From the knee's level axis, this shin of a walking toy spider must reach a foot about 72 mm ahead and 60 mm down, and look like a set of sharp blades. At the knee it straddles a tongue 4.4 mm thick with a 5.2 mm end radius, turns on it with a 3.95 mm steel stud whose two heads are 8.4 mm across, 1.2 mm thick and 11.6 mm apart, must fold 12° by hand and must stand on a firm stop under the toy's weight. The foot may carry the whole 5.8 N, children will step on the leg and bend it, and 300,000 are needed a year.

Being bent is the real duty here, so I choose polypropylene, which flexes and recovers where a stiffer plastic might crack, and mould the shin in one piece.

Two round cheeks of 7.3 mm radius form a knee 14 mm wide with a 4.8 mm slot for the tongue. The stud's heads lie flush in recesses, and a 3.91 mm bore grips it, so it turns with the shin. The slot's upper and lower faces are the stops, 12° apart.

The blade is up to 16 mm wide and tapers to the foot. A 4.5 mm web behind it carries its load back to the knee. A short stay braces the blade on both sides of the web. It ends 19 mm from the knee's axis, more than 1 mm inside the blade over its full height of 1.4 mm; at 17 mm it would meet the blade's sloping back only along its top 0.4 mm or less. Below the web the blade is 8 mm wide and about 4 mm thick square to its slope. There 5.8 N × 23 mm = 133 N mm gives about 10 MPa, a third of what polypropylene yields at.

CAD program (build123d, mm):

```python
"""Front lower leg."""

import math
from bisect import bisect
from itertools import accumulate
from build123d import *

STANCE = 2.5  # its weight settles the spider by so much on its legs, which are drawn unloaded
SIDES = (1, -1)  # left, right
CUT = Mode.SUBTRACT
DRAFT = 0.7
PRESSED = 0.04
BALL_Y = 17
LIFT_Y = 48
SPLAY_Y = 65
LIFT_Z, SHAFT_Z = 32, 40
THROW = 2
HIP_W = 14
STUD_HOLE = 4
STUD_HEAD = (8.4, 1.2)
STUD_D, STUD_L = STUD_HOLE - 0.05, HIP_W - 2 * STUD_HEAD[1]  # the stud's diameter, and its length between the heads
LEGS = [(9, 47.5, 28, 3), (83, 45, 33.5, 8), (116, 46.5, 42, 0), (159, 58, 31, 26)]
THIGH_ROOT = (3, -1)
KNEE_R = 7.3
KNEE_W = HIP_W
EYE_R = 5.2
FORK_GAP = 4.8
FOLD = 12
FRONT_BLADES = [[(19.5, 5, 4, 2), (16, 9.5, 11, 3.8), (6, 18.5, 16, 4.4), (-9, 28.5, 14.5, 4.6), (-24, 38, 10.5, 5), (-37, 48.5, 8, 5.6), (-47, 59.5, 6, 6.4),
                 (-53, 68.5, 5, 6.6), (-55, 69.5, 2, 2)]]
FRONT_WEB = [(0, 6), (2, -6), (10, -10.5), (19, -16), (27, -22.5), (39.5, -32)]
BLADES = [[(15, 9, 2.2, 1.6), (10, 11, 7.5, 3), (-2, 14, 12, 4), (-13, 16, 10.5, 3.6), (-23, 17, 3, 2)],
          [(-25.5, 17.3, 4.5, 3), (-29, 18, 9, 4.4), (-37, 18.8, 8, 4.4), (-46, 20, 6, 4.4), (-54, 23, 4.8, 4.4), (-61, 28, 4.6, 5), (-65, 32.5, 4.2, 5.4), (-66.5, 31.5, 2, 2)]]
WEB_LINE = [(0, 6), (2.5, -6), (4.5, -13), (7.2, -19), (10.2, -24), (12.2, -31), (17, -44)]
WEB_T = 4.5


def tan(angle):
    return math.tan(math.radians(angle))


def post(d, z0, z1, at=(0, 0), draft=DRAFT, plane=Plane.XY):
    """A round post or hole, d across at z0, shrinking by the draft on the way to z1."""
    base, high = Plane((*at, z0), z_dir=(0, 0, z1 - z0)), abs(z1 - z0)
    return plane.location * (Solid.make_cone(d / 2, d / 2 - high * tan(draft), high, base) if draft else Solid.make_cylinder(d / 2, high, base))


def section(x, half, z0, z1, above, below, mid, side):
    """The outline across X at x, widest at mid. Fullness 2 is an ellipse, 6 nearly square. side: only the half above or below."""
    edges, steps = [], 12
    for high, power in ((z1 - mid, above), (z0 - mid, below)):
        lean, turns = tan(1.5) * abs(high) * abs(side), [k * math.pi / 400 for k in range(401)]
        rise = [math.sin(t) ** (2 / power) if 0 < k < 400 else 0 for k, t in enumerate(turns)]
        fine = [Vector(x, (half - lean * r) * math.copysign(abs(math.cos(t)) ** (2 / power), math.cos(t)), mid + high * r) for t, r in zip(turns, rise)]
        run = [0, *accumulate((b - a).length for a, b in zip(fine, fine[1:]))]
        spots = [(bisect(run, s := run[-1] * k / steps) - 1, s) for k in range(1, steps)]
        points = [fine[0], *(fine[i] + (fine[i + 1] - fine[i]) * ((s - run[i]) / (run[i + 1] - run[i])) for i, s in spots), fine[-1]]
        ways = [Vector(0, -lean, way * high).normalized() * (run[-1] / steps) for way in (1, -1)]
        edges.append(Edge.make_spline(points, ways, parameters=list(range(steps + 1)), scale=False))
    return Wire([edges[side < 0], Edge.make_line((x, -half, mid), (x, half, mid))] if side else edges)


def even(rows, count):
    """Rows at even steps, on curves that pass through the given ones and never overshoot them."""
    steps = [math.hypot(b[0] - a[0], max(abs(v - u) for u, v in zip(a[1:4], b[1:4]))) for a, b in zip(rows, rows[1:])]
    rates = [[(v - u) / h for u, v in zip(a, b)] for a, b, h in zip(rows, rows[1:], steps)]
    slopes = [rates[0], *([2 * p * q / (p + q) if p * q > 0 else 0 for p, q in zip(a, b)] for a, b in zip(rates, rates[1:])), rates[-1]]
    for i in range(count):
        s, k = i * sum(steps) / (count - 1), 0
        while k < len(steps) - 1 and s > steps[k]:
            s, k = s - steps[k], k + 1
        t, h = s / steps[k], steps[k]
        yield [(1 + 2 * t) * (1 - t) ** 2 * a + t * (1 - t) ** 2 * h * p + t * t * (3 - 2 * t) * b + t * t * (t - 1) * h * q
               for a, b, p, q in zip(rows[k], rows[k + 1], slopes[k], slopes[k + 1])]


def body(rows, mid, side=0, at=Plane.XY, count=20):
    """A smooth solid along X through rows (x, half width, bottom, top, fullness). mid: the widest line's height, or one for each row."""
    mids = mid if isinstance(mid, list) else [mid] * len(rows)
    full = [(*row[:4], *(row[4] if isinstance(row[4], tuple) else (row[4], row[4])), m) for row, m in zip(rows, mids)]
    return Solid.make_loft([at.location * section(*row, side) for row in even(full, count)])


def stud_recesses(plane, play=0.0):
    """The seats of a stud's two heads in a fork."""
    return [post(STUD_HEAD[0] + 0.8, s * (STUD_L / 2 + STUD_HEAD[1] + 1), s * (STUD_L - play) / 2, draft=0, plane=plane) for s in SIDES]


def cheeks(radius, width, plane):
    """The round boss of a hip or knee."""
    with BuildPart() as boss:
        add([post(2 * radius, 0, way * width / 2) for way in SIDES])
        fillet(boss.edges().filter_by(GeomType.CIRCLE).filter_by(lambda e: abs(e.center().Z) > 1), 1.3)
    return plane.location * boss.part


def thigh_line(leg):
    """The upper leg's own plane, with X from its root to the knee, and its length."""
    run, rise = LEGS[leg][1] - THIGH_ROOT[0], LEGS[leg][2] - THIGH_ROOT[1]
    return Plane((THIGH_ROOT[0], 0, THIGH_ROOT[1]), x_dir=(run, 0, rise), z_dir=(-rise, 0, run)), math.hypot(run, rise)


def knee_plane(leg):
    """Through the origin, square to the knee's axis, with X toward the hip and Y upward."""
    return Plane((0, 0, 0), x_dir=-thigh_line(leg)[0].x_dir, z_dir=(0, 1, 0))


def lift(up):
    """A hip block's angle with its crank at the bottom (leg up) or at the top (leg down)."""
    reach, high = LIFT_Y - BALL_Y, SHAFT_Z - LIFT_Z
    return math.degrees(math.atan2(high, reach) - math.asin((high + (-THROW if up else THROW)) / math.hypot(reach, high)))


def leg_down(leg):
    """Where a left knee lies while its foot is on the floor."""
    angle, reach, rise, _ = LEGS[leg]
    return Pos(0, 0, LIFT_Z) * Rot(lift(False), 0, 0) * Pos(0, SPLAY_Y - LIFT_Y) * Rot(0, 0, angle) * Pos(reach, 0, rise)


def fork_slot(leg):
    """The room of the tongue in a knee; its upper and lower faces are the stops."""
    rim = math.sqrt(KNEE_R ** 2 - EYE_R ** 2)
    edge = [(0, EYE_R + 0.3), (rim, EYE_R), (rim + 1.3, EYE_R + 3), (16, EYE_R + 4)]
    folded = [tuple(Vector(x, -y).rotate(Axis.Z, -FOLD))[:2] for x, y in edge]
    with BuildSketch() as room:
        Polygon((0, 0), *folded, *edge[::-1], align=None)
        Circle(EYE_R + 0.32)
    return Solid.extrude((knee_plane(leg).location * Pos(0, 0, -FORK_GAP / 2) * room.face()), (0, FORK_GAP, 0))


leg = 0

blades, web = (BLADES, WEB_LINE) if leg else (FRONT_BLADES, FRONT_WEB)
turn = Rot(0, -LEGS[leg][3], 0)
z, x, _, thick = blades[-1][-1]
level, foot = ((leg_down(leg) * turn * Pos(x - thick / 2, 0, low)).position.Z for low in (0, z))
stretch = lambda z: z if z > 0 else z * (level + STANCE - 0.4) / (level - foot)
blades = [[(stretch(z), x, wide, thick) for z, x, wide, thick in rows] for rows in blades]
web = [(x, stretch(z)) for x, z in web]
spine = [(x - 0.6 * thick, z) for rows in blades for z, x, _, thick in rows if z > web[-1][1] + 3][1:]
tip = blades[0][0]
with BuildSketch() as rib:
    with BuildLine():
        Spline(*web[1:])
        Polyline(web[-1], *spine[::-1], web[0], web[1])
    make_face()
down = Plane((0, 0, 0), x_dir=(0, 0, -1), z_dir=(1, 0, 0))
hood = [(-4, 4.8, 3.5, 6.8, 3), (0, 5.6, 5.8, 9.2, 3), (tip[1] * 0.45, 4.6, tip[0] * 0.5, tip[0] * 0.5 + 3.4, 3), (tip[1] - 0.6, 1.5, tip[0] - 5.5, tip[0] - 2, 3)]
with BuildPart() as piece:
    with Locations(turn):
        for rows in blades:
            add(body([(-z, wide / 2, x - thick, x, (2.2, 1.8)) for z, x, wide, thick in rows], [x - 0.62 * thick for _, x, _, thick in rows], at=down, count=4 * len(rows)))
        add(Solid.extrude(Plane.XZ.offset(WEB_T / 2).location * rib.face(), (0, WEB_T, 0)))
        add(body(hood, [(low + high) / 2 for _, _, low, high, _ in hood], count=8))
        if not leg:  # the stay from the boss to the front blade
            with BuildSketch(mode=Mode.PRIVATE) as stay:
                Polygon((5, -5), (19, -4), (19, 4), (5, 5), align=None)  # ends inside the blade, whose back slopes
            add(Solid.extrude(Pos(0, 0, 0.8) * stay.face(), (0, 0, 1.4)))
    add(cheeks(KNEE_R, KNEE_W, Plane.XZ))
    add([fork_slot(leg), *stud_recesses(Plane.XZ), post(STUD_D - PRESSED, -KNEE_W, KNEE_W, draft=0, plane=Plane.XZ)], mode=CUT)

result = piece.part
```
